A clear guard pane closes the end of a wheel bay, and its lower outer corner needs something solid behind it. This part is fixed to the inner side of a 40 mm square steel leg. Taking the leg's inner side and foot as zero, the pane's M6 screw sits 35 mm inward and 55 mm up. The pane is 4 mm thick and must lie flush with the leg's end face. Someone may push with 500 N anywhere on the part, square to the pane. The bay is dry most of the time, with some blown rain; 20 a year.

A flat plate welded along one edge gives the pane both a backing and a thread. I laser cut it from 6 mm S235, set back 4 mm from the leg's end face so that the pane comes out flush.

It is 220 mm high at the leg, reaches 220 mm inward and tapers to 35 mm at its tip, because the bending moment falls off toward the tip too. The worst push is there: 500 N × 220 mm over a 220 × 6 mm root gives 83 MPa.

The M6 hole is tapped in the plate. Six millimetres is one diameter of thread, enough for a screw that only holds a plastic pane, and it spares a nut inside the wheel bay.

The part in FreeCAD (millimetres):

```python
"""Small gusset."""

import FreeCAD as App
import Part
from FreeCAD import Vector

AFT = Vector(0, 1, 0)
HALF_W = 1320
LEG_TUBE = (40, 40, 4, 6)
LEG_Z, PANE_T, FRAME_T = 95, 4, 6
GUSSET_T = 6
SMALL_GUSSET = 220
GUARD_SCREW = (1235, 150)

LEG_X = HALF_W - PANE_T - FRAME_T - LEG_TUBE[0]


def gusset(size):
    corners = [(0, 0), (0, size), (-20, size), (-size, 35), (-size, 0)]
    points = [Vector(x, -GUSSET_T / 2, z) for x, z in corners]
    plate = Part.Face(Part.makePolygon(points + points[:1])).extrude(AFT * GUSSET_T)
    hole = Part.makeCylinder(
        6 / 2, GUSSET_T, Vector(GUARD_SCREW[0] - LEG_X, -GUSSET_T / 2, GUARD_SCREW[1] - LEG_Z), AFT
    )
    return plate.cut(hole)


result = gusset(SMALL_GUSSET)
Part.show(result)
```
